A wide, low drawer for small clothes, made 40 times a year, needs a floor for 8 kg. Measured from the middle of the drawer front's inner face, the side walls stand at ±520.25 mm and the back wall at 475 mm, and all four walls have a groove 6 mm deep and 6.2 mm high, with 21 mm from the floor's upper face down to the rail below; the walls are glued up round the floor. Two stops catch the back wall near its ends with an estimated 1 to 1.3 kN each when the full drawer is jerked open, and the load then tries to bow that wall away from the floor.

The jerk matters more than the weight. Under 8 kg a 9 mm plywood panel sags only about 0.3 mm across its 475 mm depth. But the back wall is over a metre long, and if it bows, a loose floor drops out of its groove. So the rear tongue is glued in over its whole length, and the panel holds the wall straight. Plywood allows this, because it hardly changes size with moisture.

The panel is a plain rectangle, 1,051.5 x 486 mm over its tongues, which enter the 6 mm grooves by 5.5 mm. A router cuts a step 3 mm high into the underside all round and leaves the tongue 6 mm thick by gauge, whatever the sheet measures. The thick part stays 1 mm clear of the walls, and 12 mm of air remain above the rail.

CAD program (CadQuery, mm):

```python
"""Shallow bottom."""

import cadquery as cq

CASE_X = 560
SIDE_T = 25
INSIDE_X = CASE_X - SIDE_T
PANEL_PLAY = 1
WALL_T = 14
BOX_L = 475
PLAY = 1.5
PANEL_T = 9
TONGUE = 6
PANEL_IN = 5.5
SHALLOW_X = INSIDE_X - PLAY / 2

bottom = cq.Workplane("XY")
for lap, depth in ((PANEL_IN, TONGUE), (-PANEL_PLAY, PANEL_T)):
    bottom = bottom.union(
        cq.Workplane("XY", origin=(0, BOX_L / 2, 0))
        .rect(2 * (SHALLOW_X - WALL_T + lap), BOX_L + 2 * lap)
        .extrude(-depth)
    )

result = bottom
```
